This part closes a 0.73 kg bench centrifuge from below and carries its inner parts. Origin: the rotor's axis at the bench; x forward, z up; mm.
- Housing: egg-shaped skirt, 2.2 wall, reaching 59.3 back, 90.5 forward and 64 to each side, lower edge at z 5, with the gate mark on it at (0, -62.5). Four bosses for 2.9 x 8 screws end at z 33, at (-22, ±43) and (54, ±20).
- Ballast: 4 mm plate, 0.33 kg, underside z 5.8, 7 mm holes at (-40, 0) and (10, ±45) for 2.9 x 8 screws with 9 x 0.8 washers. Openings 12.5 wide in line with the housing's bosses, and 8 mm holes in line with the board's screws, let posts through.
- Circuit board: underside z 12.8, screws at (33, ±22).
- Latch: 3 mm trunnions out to y ±12.2, axis x 75, z 24.7. The housing holds them from above and behind only. They press down with 20 N.
- Spills arrive at (33, -51.8) and (72, 0) and must run out.
- Four rubber feet, 10 across, 3 high. A 15 N press at x 84 must not tip the machine.
- 30,000 a year.

Nearly everything here stands upright on one 3 mm floor, so a single ABS moulding without slides can do it all. A lip 1.6 mm high fits inside the skirt with 0.3 mm to spare.

Four hollow towers rise to the housing's bosses. Each ends in a 2 mm floor, so an 8 mm screw bites 6 mm into the boss. The ballast rests on ribs 1 mm high, and its screw posts stop 0.4 mm below its top, so that the screws clamp the plate and not the post. Two more posts carry the board.

A pair of posts reaches up under the trunnions, with a horn in front of each, and so completes the latch's bearings. Two 4 mm drains lie under the spill points.

The feet sit in pockets 1.2 mm deep. The front pair stands at x 72: a 15 N press tips with 15 × 12 = 180 N mm, against roughly 500 from the weight.

The model, in CadQuery:

```python
"""Base."""

import math
import cadquery as cq

DRAFT = 1
FINE_DRAFT = 0.6
WALL = 2.2
SHELL_ROWS = [(5, 59.3, 90.5, 64), (23, 57.5, 85, 61.8), (41, 55, 77, 58)]
TOWERS = [(-22, 43), (-22, -43), (54, 20), (54, -20)]
TOWER_Z, TOWER_FLOOR, HOUSING_GATE_Y = 33, 2, -62.5
BOSS_D, PILOT_D, CLEAR_D = 6.2, 2.25, 3.2  # for 2.9 mm thread-forming screws
TAB_X = 33
TAB_Y = -51.8
PIVOT_X = 75
PIVOT_Z = 24.7
TRUNNION_Y = 12.2
CRADLE_R = 1.6
BASE_Z, FLOOR_Z = 1.8, 4.8
FEET, FOOT_D, FOOT_H = [(-47, 35), (-47, -35), (72, 27), (72, -27)], 10, 3
DRAINS, DRAIN_D = [(TAB_X, TAB_Y), (72, 0)], 4  # where spills arrive
BALLAST_ROW, BALLAST_T = (5.8, 53, 66, 57), 4
BALLAST_SCREWS = [(-40, 0), (10, 45), (10, -45)]
BALLAST_TOP = BALLAST_ROW[0] + BALLAST_T
BOARD_T = 1.6
BOARD_TOP = 14.4
BOARD_SCREWS = [(0, 22), (0, -22)]  # on the board
BOARD_POSTS = [(TAB_X + x, y) for x, y in BOARD_SCREWS]


def egg(z, rear, front, half, inset=0, full=3.5):
    """A section: half an ellipse in front, a fuller curve behind."""
    points = []
    for k in range(32):
        c, s = -math.cos(k * math.pi / 16), -math.sin(k * math.pi / 16)
        n, reach = (2, front) if c > 0 else (full, rear)
        r = (abs(c) ** n + abs(s) ** n) ** (-1 / n)
        points.append(cq.Vector(r * c * (reach - inset), r * s * (half - inset), z))
    edge = cq.Edge.makeSpline(points, periodic=True, parameters=[float(k) for k in range(33)])
    return cq.Wire.assembleEdges([edge])


def pegs(places, z, d, height, draft=DRAFT):
    """Drafted rounds of diameter d at their free ends, standing up (or hanging down) from z."""
    root = d / 2 + abs(height) * math.tan(math.radians(draft))
    peg = cq.Solid.makeCone(root, d / 2, abs(height), cq.Vector(0, 0, 0), cq.Vector(0, 0, height))
    return cq.Workplane("XY", origin=(0, 0, z)).pushPoints(places).eachpoint(lambda loc: peg.moved(loc))


def pilots(places, z, depth):
    """Holes for thread-forming screws, with their mouths at z."""
    return pegs(places, z, PILOT_D, depth, FINE_DRAFT)


outline, seat_z, post_z = SHELL_ROWS[0][1:], BALLAST_ROW[0], BOARD_TOP - BOARD_T

# close the latch's cradles from below and in front
post_h = PIVOT_Z + 1 - FLOOR_Z
spread = 2 * post_h * math.tan(math.radians(DRAFT))
posts = (
    cq.Workplane("XY", origin=(PIVOT_X + 0.6, TRUNNION_Y - 0.9, FLOOR_Z))
    .rect(6 + spread, 2 + spread)
    .workplane(offset=post_h)
    .rect(6, 2)
    .loft(ruled=True)
)
posts = posts.union(posts.mirror("XZ"))
cradle = (
    cq.Workplane("XZ", origin=(PIVOT_X, 0, PIVOT_Z))
    .polyline([(-5, -CRADLE_R), (CRADLE_R, -CRADLE_R), (CRADLE_R, 0.2), (CRADLE_R + 1, 1.2), (-5, 1.2)])
    .close()
    .extrude(15, both=True)
)
posts = posts.cut(cradle)

floor = cq.Solid.makeLoft(
    [egg(BASE_Z, *outline, 0.6), egg(BASE_Z + 0.6, *outline, 0.2), egg(FLOOR_Z, *outline, 0.1)], True
)
# lip inside the housing
lip = cq.Solid.makeLoft([egg(FLOOR_Z, *outline, WALL + 0.3), egg(FLOOR_Z + 1.6, *outline, WALL + 0.8)])
lip_inside = cq.Solid.makeLoft([egg(FLOOR_Z, *outline, WALL + 2), egg(FLOOR_Z + 1.6, *outline, WALL + 1.9)])
base = cq.Workplane(obj=floor).union(cq.Workplane(obj=lip)).cut(cq.Workplane(obj=lip_inside))

# ribs under the ballast
ribs = (
    cq.Workplane("XY", origin=(0, 0, FLOOR_Z))
    .pushPoints([BALLAST_SCREWS[0], (BALLAST_SCREWS[1][0], 0)])
    .rect(1.5, 100)
    .extrude(seat_z - FLOOR_Z)
)
front_rib = cq.Workplane("XY", origin=(46, 0, FLOOR_Z)).rect(1.5, 80).extrude(seat_z - FLOOR_Z)

base = (
    base.union(ribs)
    .union(front_rib)
    .union(pegs(TOWERS, FLOOR_Z, 10, TOWER_Z - FLOOR_Z))
    .union(pegs(BALLAST_SCREWS, FLOOR_Z, BOSS_D, BALLAST_TOP - 0.4 - FLOOR_Z))
    .union(pegs(BOARD_POSTS, FLOOR_Z, BOSS_D, post_z - FLOOR_Z))
    .union(posts)
)

clearances = (
    cq.Workplane("XY", origin=(0, 0, TOWER_Z)).pushPoints(TOWERS).circle(CLEAR_D / 2).extrude(-TOWER_FLOOR)
)
# room for the housing's gate mark
gate = cq.Workplane("XY", origin=(0, HOUSING_GATE_Y, FLOOR_Z)).box(8, 1.6, 1)
feet = cq.Workplane("XY", origin=(0, 0, FOOT_H)).pushPoints(FEET).circle(FOOT_D / 2 + 0.3).extrude(-2)

base = (
    base.cut(pegs(TOWERS, BASE_Z, 6.6, TOWER_Z - TOWER_FLOOR - BASE_Z))
    .cut(clearances)
    .cut(pilots(BALLAST_SCREWS, BALLAST_TOP, BASE_Z - BALLAST_TOP))
    .cut(pilots(BOARD_POSTS, post_z, BASE_Z - post_z))
    .cut(gate)
    .cut(feet)
    .cut(pegs(DRAINS, FLOOR_Z, DRAIN_D, BASE_Z - FLOOR_Z))
)

result = base
```
